- Hinged guard over a panelboard's feeder terminals when its front cover is off.
- Datum: x from centre line, z above box bottom, h forward from the mounting pan, mm.
- Covers live metal to x ±100.5 from z 149 up, neutral to −199.5 from 167.
- Hinges: leaves 82 × 20 at x ±160, pins at z 366.5, h 125. Their carriers start at x ±119.
- Barrier behind the top edge: nearest corner z 371.5, h 120.
- Lower rests: h 127.5, x ±155 to ±177, z 133 to 165, M5 threads at x ±164.5, z 149. Further out they rise to h 131.5.
- Front cover: inside at h 134.5. Its three buffers, 20 mm wide and 5 high, bear on the guard at z 352, x 0 and ±160, and pass on a hand's push.
- Insulating liner behind: 3 mm rivets at x ±189, z 187 and 337.
- A stay hooks on an M4 shouldered screw at x 0, z 141, holding it open at 156°.
- Takes 200 N from a hand; stress allowance 108 MPa.
- 2,000 a year.

A hand may lean on this sheet, which is held only at two hinges and two screws. In 2 mm DC01 the stress at its free edge is estimated at 120 MPa, 11% above the 108 allowed, so in that steel the panel is too weak. It is therefore made of HC260LA, still 2 mm thick: 108 is 0.6 of DC01's yield of about 180, and 0.6 × 260 allows 156 MPa, 30% above the 120. At 1.5 mm the stress would be 120 × (2 / 1.5)² = 213 MPa, too much for this steel as well. As the 120 is only an estimate, the panel must also be load tested.

The body is 407 mm wide and ends 4 mm beyond the neutral bars. Below z 167 it narrows to 350 mm, because the rests step up there and would hold it off its seat.

Between the hinges the top edge is folded back 8.5 mm. This lip stiffens the edge and closes the gap toward the barrier. It is 236 mm wide, 1 mm clear of each hinge carrier. As the guard turns, the lip stays within 6 mm of the pin's axis, and the barrier's corner is 7 mm away.

The M5 screws pass 6.6 mm holes, which absorb error between hinges and rests. The panel is laser cut, bent once, and powder coated after the hinges are welded on.

The part in build123d (millimetres):

```python
"""Safety panel. Its origin lies in its face, in front of the hinge line, at z 366.5 and h 129.5 of the brief.

Here y runs up, like the brief's z, and z runs forward, like its h.
"""

from build123d import *

SIDES = (-1, 1)
CLEAR = {4: 4.5, 5: 5.5, 6: 6.6, 8: 9, 10: 11}  # clearance holes by thread size; the M5 screws here get the hole for M6
MARK_DEEP = 0.15  # of spot welds
PAN_Z = 448
SCREW_REACH = 299
BRACKET_X = 160
BRACKET_Z = 369
PANEL_T = 2  # of HC260LA: in DC01 it would be too weak for a hand that leans on it
PANEL_W = 407
PANEL_BOTTOM = 133
HINGE_LEAF = 20
HINGE_T = 1
HINGE_PIN = 3
HINGE_R = HINGE_PIN / 2 + HINGE_T
HINGE_Z = BRACKET_Z - HINGE_R
WELD_SPOT, WELD_SPOTS = 6, [(s * BRACKET_X + 31 * k, -HINGE_LEAF / 2) for s in SIDES for k in (-1, 0, 1)]
PANEL_LIP_W, PANEL_LIP, PANEL_EDGE = 236, 8.5, 4
PANEL_NOTCH_X, PANEL_NOTCH_Z = 175, 167
PANEL_SCREW_X, LINER_SCREW_Z, LINER_SCREW_HOLE = 164.5, 141, 4.2
EYELET, EYELETS = 3, [(s * 189, z) for s in SIDES for z in (187, 337)]


def across(x=0):
    """The plane of a section (y, z) that is extruded along x."""
    return Plane.YZ.offset(x)


def folded(plane, points, thick, radius=None):
    """Section of bent sheet: one face runs through the points, and the metal lies to their left."""
    radius = radius or thick
    face = [Vector(*p) for p in points]
    ways = [(b - a).normalized() for a, b in zip(face, face[1:])]
    lefts = [Vector(-w.Y, w.X) for w in ways]
    other = [p + (a + b) * (thick / (1 + a.dot(b))) for p, a, b in zip(face, lefts[:1] + lefts, lefts + lefts[-1:])]
    with BuildSketch() as section:
        Polygon(*face, *other[::-1], align=None)
        for k in range(1, len(face) - 1):
            inner, outer = (other[k], face[k]) if ways[k].dot(lefts[k - 1]) > 0 else (face[k], other[k])
            fillet(section.vertices().sort_by_distance(inner)[0], radius)
            fillet(section.vertices().sort_by_distance(outer)[0], radius + thick)
    return plane * section.sketch


def mirrored(points):
    """The points of a symmetric section, from those of its right half."""
    return [(-x, y) for x, y in points[::-1]] + points


def holes(places, d, plane=Plane.XY, reach=300):
    """Round holes square to the plane, which reach so far to either side of it."""
    with Locations(plane), Locations(*places):
        Cylinder(d / 2, 2 * reach, mode=Mode.SUBTRACT)


def marks(places, d, z):
    """The shallow round marks that welding electrodes leave in a face."""
    holes(places, d, Plane.XY.offset(z), MARK_DEEP)


level = Plane((0, -HINGE_Z, 0))
with BuildPart() as panel:
    with BuildSketch(level):
        outline = [(PANEL_NOTCH_X, PANEL_BOTTOM), (PANEL_NOTCH_X, PANEL_NOTCH_Z), (PANEL_W / 2, PANEL_NOTCH_Z), (PANEL_W / 2, HINGE_Z - PANEL_EDGE)]
        Polygon(*mirrored(outline), align=None)
    extrude(amount=-PANEL_T)
    extrude(folded(across(), [(PANEL_EDGE, -PANEL_LIP), (PANEL_EDGE, 0), (-PANEL_LIP, 0)], PANEL_T), PANEL_LIP_W / 2, both=True)
    holes([(s * PANEL_SCREW_X, PAN_Z - SCREW_REACH) for s in SIDES], CLEAR[6], level)
    holes([(0, LINER_SCREW_Z)], LINER_SCREW_HOLE, level)
    holes(EYELETS, EYELET + 0.1, level)
    marks(WELD_SPOTS, WELD_SPOT, 0)

result = panel.part
```
